Each end of a stator stack needs a piece that keeps the coils off the steel and holds their end turns in place during and after winding. It serves a 200 V motor whose winding runs near 80 °C, and is dipped in varnish with it.

Take the stack's end face as zero and the shaft axis as centre. The stack is 115 mm outside and 71.5 in the bore. It has twelve teeth 9 mm wide, slots from 37.5 to 52 mm radius, and slot mouths of 3 mm. Three 2.5 mm holes lie on a 108 mm circle at 30°, 150° and 270°. Slot liners stand 2 mm out of the steel. The coils build up to 7 mm thick over the teeth, between about 39 and 50 mm radius. A winding nozzle 2.2 mm wide passes each slot mouth with 0.4 mm each side. The housing round it is 113 mm in the bore, with 12 mm free endwise. Forty thousand a year.

Fences, rim and pegs in one insulating piece mean injection moulding. PBT with 30% glass is stiff enough to take the wire's pull, stands the 80 °C and is flame-rated V0.

The plate is 2 mm thick, level with the liners' ends, so the wire passes from liner to plastic without meeting steel. Its slots repeat those of the stack. It is 112 mm outside and 72 in the bore, inside the housing and clear of the rotor's path.

A fence 1.3 mm thick stands at each tooth tip and keeps the end turns from sliding toward the rotor. Neighbouring fences leave 3.8 mm between them for the nozzle, which needs 3.0. A rim behind the coils stops any turn from sliding out to the housing. Fences and rim are 11 mm high, above the 9 mm that plate and coil reach. Three tapered 2.2 mm pegs locate the piece. The mould parts on the flat face, and the walls have draft.

The model, in CadQuery:

```python
"""End insulator. It lies on the stack's end at z = 0: a cap over each tooth, a fence at each tooth tip, and a rim behind the coils."""

from math import cos, radians, tan
import cadquery as cq

STATOR_BORE = 71.5
TEETH, TOOTH_W = 12, 9
SLOT_TOP, SLOT_FLOOR, SLOT_MOUTH, SLOT_CORNER = 37.5, 52, 3, 0.5
PEG_CIRCLE = 108
PEG_D = 2.2
INSULATOR_T, INSULATOR_H, INSULATOR_WALL = 2, 11, 1.4

HALF_PITCH = 180 / TEETH


def flank(x, inset=0.0):
    """Half the width of a slot that lies along +x."""
    return x * tan(radians(HALF_PITCH)) - (TOOTH_W / 2 + inset) / cos(radians(HALF_PITCH))


def slot(height):
    """The space of one slot, along +x."""
    # the floor is one arc from flank to flank
    floor_x = SLOT_FLOOR - flank(SLOT_FLOOR) * cos(radians(HALF_PITCH))
    return (
        cq.Workplane("XY")
        .moveTo(STATOR_BORE / 2 - 2, -SLOT_MOUTH / 2)
        .lineTo(SLOT_TOP, -SLOT_MOUTH / 2)
        .lineTo(SLOT_TOP, -flank(SLOT_TOP))
        .lineTo(floor_x, -flank(floor_x))
        .threePointArc((SLOT_FLOOR, 0), (floor_x, flank(floor_x)))
        .lineTo(SLOT_TOP, flank(SLOT_TOP))
        .lineTo(SLOT_TOP, SLOT_MOUTH / 2)
        .lineTo(STATOR_BORE / 2 - 2, SLOT_MOUTH / 2)
        .close()
        .extrude(height)
        .edges("|Z")
        .filter(lambda e: abs(e.Center().x - SLOT_TOP) < 0.01 and abs(e.Center().y) < SLOT_MOUTH)
        .fillet(0.3)
        .edges("|Z")
        .filter(lambda e: abs(e.Center().x - SLOT_TOP) < 0.01 and abs(e.Center().y) > SLOT_MOUTH)
        .fillet(SLOT_CORNER)
    )


INSULATOR_D, INSULATOR_BORE = 112, 72
FENCE_R, FENCE_T, FENCE_HALF = 36.75, 1.3, 11
INSULATOR_RIM = SLOT_FLOOR + 0.8
PEG_L = 2.5

insulator = cq.Workplane("XY").circle(INSULATOR_D / 2).circle(INSULATOR_BORE / 2).extrude(INSULATOR_T)
slot_space = slot(INSULATOR_T)
for k in range(TEETH):
    insulator = insulator.cut(slot_space.rotate((0, 0, 0), (0, 0, 1), HALF_PITCH + 360 * k / TEETH))

rim = (
    cq.Workplane("XZ")
    .polyline([(INSULATOR_RIM, 1), (INSULATOR_RIM + INSULATOR_WALL + 0.3, 1),
               (INSULATOR_RIM + INSULATOR_WALL + 0.15, INSULATOR_H), (INSULATOR_RIM + 0.15, INSULATOR_H)])
    .close()
    .revolve(360, (0, 0, 0), (0, 1, 0))
)
insulator = insulator.union(rim)

# the fence narrows by 1 degree a side, and its ends are round
fence_h = INSULATOR_H - INSULATOR_T
foot, top = FENCE_T / 2, FENCE_T / 2 - fence_h * tan(radians(1))
fence_end = (
    cq.Workplane("XZ", origin=(FENCE_R, 0, INSULATOR_T))
    .polyline([(0, 0), (foot, 0), (top, fence_h), (0, fence_h)])
    .close()
    .revolve(180, (0, 0, 0), (0, 1, 0))
    .rotate((0, 0, 0), (0, 0, 1), FENCE_HALF)
)
fence = (
    cq.Workplane("XZ")
    .polyline([(FENCE_R - foot, INSULATOR_T), (FENCE_R + foot, INSULATOR_T),
               (FENCE_R + top, INSULATOR_H), (FENCE_R - top, INSULATOR_H)])
    .close()
    .revolve(2 * FENCE_HALF, (0, 0, 0), (0, 1, 0))
    .rotate((0, 0, 0), (0, 0, 1), -FENCE_HALF)
    .union(fence_end)
    .union(fence_end.mirror("XZ"))
)
for k in range(TEETH):
    insulator = insulator.union(fence.rotate((0, 0, 0), (0, 0, 1), 360 * k / TEETH))

peg = cq.Solid.makeCone(PEG_D / 2, PEG_D / 2 - PEG_L * tan(radians(2)), PEG_L, dir=cq.Vector(0, 0, -1))
pegs = cq.Workplane("XY").polarArray(PEG_CIRCLE / 2, 30, 360, 3).eachpoint(lambda loc: peg.moved(loc))

result = insulator.union(pegs)
```
